This piece closes the blind end of a 200 bar hydraulic cylinder and joins it to its mounting eye. Measure along the cylinder from the eye's centre. The eye has a flat 24.7 mm wide at 24 mm; the barrel, 70 mm bore and 85 outside, begins at 56. A 12 mm oil port enters through the barrel's wall at 76, and the retracting piston must be stopped with its face at 81. From that face a rod end with an M24 nut, 42 mm across corners, stands out 31 mm. The cylinder pushes 77 kN and pulls 52. It works outdoors, 300 a year.

Everything here is round about one axis, so it is turned from a sawn slug of S355, which welds to both neighbours.

A spigot of 69.9 mm enters the barrel for 14 mm and centres it. In front of it stands a nose of 58 mm diameter that stops the piston at 81. The port opens into the 6 mm wide ring round this nose, so oil still reaches the piston when it is fully back. That ring gives π/4 × (70² − 58²) × 20 MPa = 24 kN to start it moving.

The nut runs into a pocket 46 mm wide and 33 deep, which leaves 2 mm beyond the rod's end. Behind the pocket 24 mm of solid steel remains toward the eye.

The eye end is 24 mm across, to sit on the flat, and widens at 45° to form the weld groove. A bevel at the barrel, 6 mm deep and 3.5 mm back, makes half of the other groove. The barrel's end needs the same bevel, which is asked of its designer. Oil gets past the spigot to the weld's root at 73 mm diameter, and its π/4 × 73² × 20 MPa = 84 kN on a ring of π/4 × (85² − 73²) = 1489 mm² makes 56 MPa whenever full pressure holds the piston against the gland, fully out. Short of that stop the eye takes the 77 kN itself and leaves the weld 84 − 77 = 7 kN, or 5 MPa; a full pull puts 52 kN on it, or 35 MPa. A one-sided weld with an open root bears a range of about 36 MPa for two million strokes, so this one lasts some 2 000 000 × (36 / 56)³ = 530 000 full pushes against the gland. A groove only 3 mm deep would bring 127 MPa and last 46 000.

The part in CadQuery (millimetres):

```python
"""Cylinder base."""

import cadquery as cq

EYE_FLAT = 24
BORE = 70
BARREL_D = 85
STROKE = 208
BARREL_S = (56, 430)
BARREL_GROOVE = (6, 3.5)                      # depth of the weld groove, and how far each side is bevelled back
BASE_FACE = 70
GLAND_L = 83
PISTON_L, PISTON_NOSE, BASE_POCKET = 58, (58, 12), (46, 33)                          # the piston's nut stands free, and runs into the base's pocket

GLAND_S = BARREL_S[1] - GLAND_L               # the gland's inner face, where the piston stands fully out
PISTON_S = GLAND_S - PISTON_L
BASE_STOP = PISTON_S - STROKE                 # the end of the base's nose, where the piston stands fully back

r, spigot, nose, (pocket, deep) = BARREL_D / 2, BORE / 2 - 0.05, PISTON_NOSE[0] / 2, BASE_POCKET
base = (
    cq.Workplane("XZ")
    .polyline([
        (0, EYE_FLAT), (12, EYE_FLAT), (21, EYE_FLAT + 9), (r - 6, EYE_FLAT + 12), (r, EYE_FLAT + 18),
        (r, BARREL_S[0] - BARREL_GROOVE[1]), (r - BARREL_GROOVE[0], BARREL_S[0]), (spigot, BARREL_S[0]),
        (spigot, BASE_FACE - 1), (spigot - 1, BASE_FACE), (nose, BASE_FACE), (nose, BASE_STOP),
        (pocket / 2, BASE_STOP), (pocket / 2, BASE_STOP - deep), (0, BASE_STOP - deep),
    ])
    .close()
    .revolve(360, (0, 0, 0), (0, 1, 0))
)

result = base
```
